One per funnel, 400 a year: the piece between a dropping funnel's outlet valve and its flask joint. It takes liquid down and lets gas up, without mixing the two paths. Zero is the lower tip of the joint cone.

- Above, at 74.5 mm: valve stem, 10 mm outside, 5 mm bore.
- Below, at 43 mm: the cone, 22 mm outside, 18.4 mm bore. Its bore narrows below 20 mm to 16.4 mm at the tip. Its outside is ground matt from 0 to 40 mm.
- At the side: a gas tube, 8 mm outside, 5 mm bore. Its axis crosses the centreline at 54.5 mm, rises outward at 20°, and ends 20 mm along.

The neighbours are borosilicate 3.3, joined permanently. Drops must be visible as they leave and stay off the cone's wall. Nothing may stick out below 0, where it would be knocked off. Expect acid, solvents, vacuum and 130 °C.

Liquid inside and gas outside means a tube within a chamber, closed only at the top. I make both in borosilicate 3.3, like the neighbours, and ring-seal the tube into the chamber on the glass lathe.

The chamber is 22 mm tube with a 1.8 mm wall, matching the cone. The inner tube is 8 mm outside with a 5 mm bore, which leaves 5.2 mm around it for gas. The side port is blown out of the chamber with a 5 mm blend and stops at the chamber's wall, so it never meets the liquid.

The matt cone would hide a drop released higher up, so the tube runs down to 0.5 mm above the cone's tip. Its end is drawn to 5.4 mm with a 3 mm bore and cut at 30°, so the drop hangs from one low point.

The tube hangs about 65 mm from the seal. Its root keeps the full wall there and flows into a thick bead with radii of 1.5 to 2 mm, because a sharp corner would start a crack.

CAD program (CadQuery, mm):

```python
"""Drip tube. The tube, ring-sealed into its chamber."""

from math import cos, radians, sin
import cadquery as cq

CHAMBER_Z = 43
RING_Z = 70
OUTLET_Z = 92.5
LOWER_PORT_Z = 54.5
DRIP_Z, TIP_R, TIP_BORE_R, TIP_L, TIP_SLANT = 0.5, 2.7, 1.5, 16, 30
CHAMBER_R = 11
RING_R = 8.3
CHAMBER_WALL = 1.8
ARM_SLOPE = 20
TUBE_R, BORE_R = 4, 2.5  # 8 x 1.5 tube, also for the drip tube
LOWER_PORT_L = 20
LOWER_SEAL_R = 5
STEM_R = 5
STEM_L = 18
RING_TOP = OUTLET_Z - STEM_L
ROOM_R = CHAMBER_R - CHAMBER_WALL
CHAMBER = [(CHAMBER_R, CHAMBER_Z), (CHAMBER_R, 64, 6), (7.5, 67.3, 2), (RING_R, RING_Z, 1.5), (STEM_R, 72.5, 2), (STEM_R, RING_TOP)]
CHAMBER_ROOM = [(ROOM_R, CHAMBER_Z), (ROOM_R, 63.2, 4), (TUBE_R, 68, 1.5)]
DRIP_TUBE = [(TIP_R, DRIP_Z), (TIP_R, TIP_L / 2, 10), (TUBE_R, TIP_L, 10)]
DRIP_BORE = [(TIP_BORE_R, DRIP_Z), (TIP_BORE_R, TIP_L / 2, 10), (BORE_R, TIP_L, 10)]
RING_BORE = [(BORE_R, 66, 2), (TUBE_R, RING_Z - 0.5, 2), (BORE_R, 72.5, 2), (BORE_R, RING_TOP)]


def port(z, slope):
    """A plane on the funnel's axis that looks out along a side port."""
    return cq.Plane(origin=(0, 0, z), xDir=(0, 1, 0), normal=(cos(radians(slope)), 0, sin(radians(slope))))


LOWER_PORT = port(LOWER_PORT_Z, ARM_SLOPE)


def solid(profile):
    """The profile, closed along the axis."""
    return [(0, profile[0][1]), *profile, (0, profile[-1][1])]


def turned(outline):
    """A closed outline revolved about the Z axis."""
    points = [point[:2] for point in outline]
    section = cq.Sketch().polygon([*points, points[0]])
    for r, z, radius in [point for point in outline if len(point) == 3]:
        section = section.reset().vertices(cq.selectors.NearestToPointSelector((r, z, 0))).fillet(radius)
    return cq.Workplane("YZ").placeSketch(section.reset()).revolve(360, (0, 0, 0), (0, 1, 0))


def seams(part):
    """The edges along which branches run into a wall."""
    return part.edges("%BSPLINE")


arm = cq.Workplane(LOWER_PORT).workplane(offset=LOWER_PORT_L).circle(TUBE_R).extrude(-LOWER_PORT_L)
arm_bore = (
    cq.Workplane(LOWER_PORT)
    .workplane(offset=LOWER_PORT_L)
    .circle(BORE_R)
    .extrude(ROOM_R - BORE_R - LOWER_PORT_L)
)

# everything below the slanted end of the tip
slant = radians(TIP_SLANT)
tip_cut = (
    cq.Workplane(cq.Plane(origin=(-TIP_R, 0, DRIP_Z), xDir=(cos(slant), 0, sin(slant)), normal=(-sin(slant), 0, cos(slant))))
    .rect(6 * TIP_R, 6 * TIP_R)
    .extrude(-2 * TIP_R)
)

drip = turned(solid(CHAMBER)).union(arm)
drip = (
    seams(drip)
    .fillet(LOWER_SEAL_R)
    .cut(arm_bore)
    .cut(turned(CHAMBER_ROOM + [(TUBE_R, CHAMBER_Z)]))
    .union(turned(solid(DRIP_TUBE + [(TUBE_R, CHAMBER_Z)])))
    .cut(turned(solid(DRIP_BORE + RING_BORE)))
    .cut(tip_cut)
)

result = drip
```
